- Joins a robot's upper arm tube to a joint housing. It carries 150 N m in bending or torsion. 100 a year.
- Datum: the housing's shoulder, z = 0, plus towards the tube.
- Housing spigot: Ø99.92, 10 long. Twelve M5 cone-point screws at z = 5, the first at 15°, push radially inward on it.
- A 3 mm dowel stands 3 mm out of the spigot's end, on Ø93 at 0°.
- Tube: outside 86, bore 82 H8 for 19 mm, its end at z = 14.5. It has eight holes for M4 screws 9 mm from that end, the first at 22.5°, and a slot at 0° for a 3 mm dowel.
- Shell ribs surround the part at Ø109.6.
- Wires run through the middle.
- The inside stays sealed against dust and splashes.

The part is a socket on one side and a spigot on the other, both round, so it is turned from 6061 in two chuckings.

The socket is Ø100 and 10.5 deep. Its wall runs out to Ø109, just inside the shell's ribs, which gives the M5 screws 4.5 mm of thread. A 4 mm web separates it from the tube. The dowel's hole lies outside the tube, so drilling through would let water in. It is cut flat-bottomed, 3 mm deep, and leaves 1 mm of floor.

The tube's spigot is Ø81.92 and 18 long, with a nominal bond line of 0.04 mm. Bending of 150 N m shears that bond with 150,000 / (π × 41² × 16.5) = 1.7 MPa. The 70 mm bore passes the wires and leaves a wall of 6 mm for the M4 threads. A pressed dowel at 0° keeps the tube from turning while the bond sets.

The model, in CadQuery:

```python
"""Upper tube flange."""

import cadquery as cq

SPIGOT_PLAY = 0.04  # on the radius of a spigot between joints and links
LEAD = 0.5  # lead-in chamfer

# the large joint's socket
SPIGOT_R = 50
SPIGOT = 10
PORT_R = 43
SCREWS = 12
# the coupling's cone point screws: thread, and distance from the shoulder
CONE_M = 5
CONE_AT = 5

DOWEL, DOWEL_LENGTH, DOWEL_DEPTH = 3, 8, 5
DOWEL_SEAT = DOWEL - 0.02  # a press fit for the dowels that nothing shuts in: those of the motor covers and the tubes
SOCKET_DOWEL = (DOWEL + 0.1, DOWEL_LENGTH - DOWEL_DEPTH)  # the dowel's hole in a socket; in the web of the upper tube's flange it ends flat, without a drill's point
TUBE_END_WALL = 2
TUBE_GRIP = 18
TUBE_SCREWS = 8
TUBE_SCREW = 8
TUBE_WEB = 4
TUBE_THREAD = 13  # from the tube's skin
TUBE_KEY = 0  # the angle in a tube's flange of the dowel that clocks the tube
TUBE_R = 43
TUBE_FLANGE_R, TUBE_FLANGE_BEVEL = 54.5, 3.3


def drill(d, depth, r, z, angle):
    """A radial hole's cylinder, from radius r inward."""
    return (
        cq.Workplane("YZ", origin=(r, 0, z))
        .circle(d / 2)
        .extrude(-depth)
        .rotate((0, 0, 0), (0, 0, 1), angle)
    )


def round_about(count):
    """Angles around the axis, half a step off X."""
    return [(k + 0.5) * 360 / count for k in range(count)]


dowel_r = (SPIGOT_R + PORT_R) / 2
shoulder = SPIGOT + LEAD
tube_seat = shoulder + TUBE_WEB  # from the port's shoulder to the end of the tube
tube_bore = TUBE_R - TUBE_END_WALL
grip = tube_bore - SPIGOT_PLAY
mouth = TUBE_R - TUBE_SCREW
end = tube_seat + TUBE_GRIP

# turned section, corners (r, z)
part = (
    cq.Workplane("XZ")
    .polyline([
        (mouth, shoulder),
        (SPIGOT_R, shoulder),
        (SPIGOT_R, LEAD),
        (SPIGOT_R + LEAD, 0),
        (TUBE_FLANGE_R - 0.3, 0),
        (TUBE_FLANGE_R, 0.3),
        (TUBE_FLANGE_R, tube_seat - TUBE_FLANGE_BEVEL),
        (TUBE_FLANGE_R - TUBE_FLANGE_BEVEL, tube_seat),
        (grip, tube_seat),
        (grip, end - 1),
        (grip - 1, end),
        (mouth + LEAD, end),
        (mouth, end - LEAD),
    ])
    .close()
    .revolve(360, (0, 0, 0), (0, 1, 0))
)

# socket: cone point screws and dowel
for angle in round_about(SCREWS):
    part = part.cut(drill(CONE_M, TUBE_FLANGE_R - SPIGOT_R + 1, TUBE_FLANGE_R, CONE_AT, angle))
part = part.cut(
    cq.Workplane("XY", origin=(dowel_r, 0, shoulder))
    .circle(SOCKET_DOWEL[0] / 2)
    .extrude(SOCKET_DOWEL[1])
)

# A dowel in the spigot and a slot in the tube's end clock the two, so that the joints' axes are parallel while the bond sets.
for angle in round_about(TUBE_SCREWS):
    part = part.cut(drill(4, TUBE_THREAD, TUBE_R, tube_seat + TUBE_GRIP / 2, angle))
part = part.cut(drill(DOWEL_SEAT, TUBE_THREAD, TUBE_R, tube_seat + TUBE_GRIP / 2, TUBE_KEY))

result = part
```
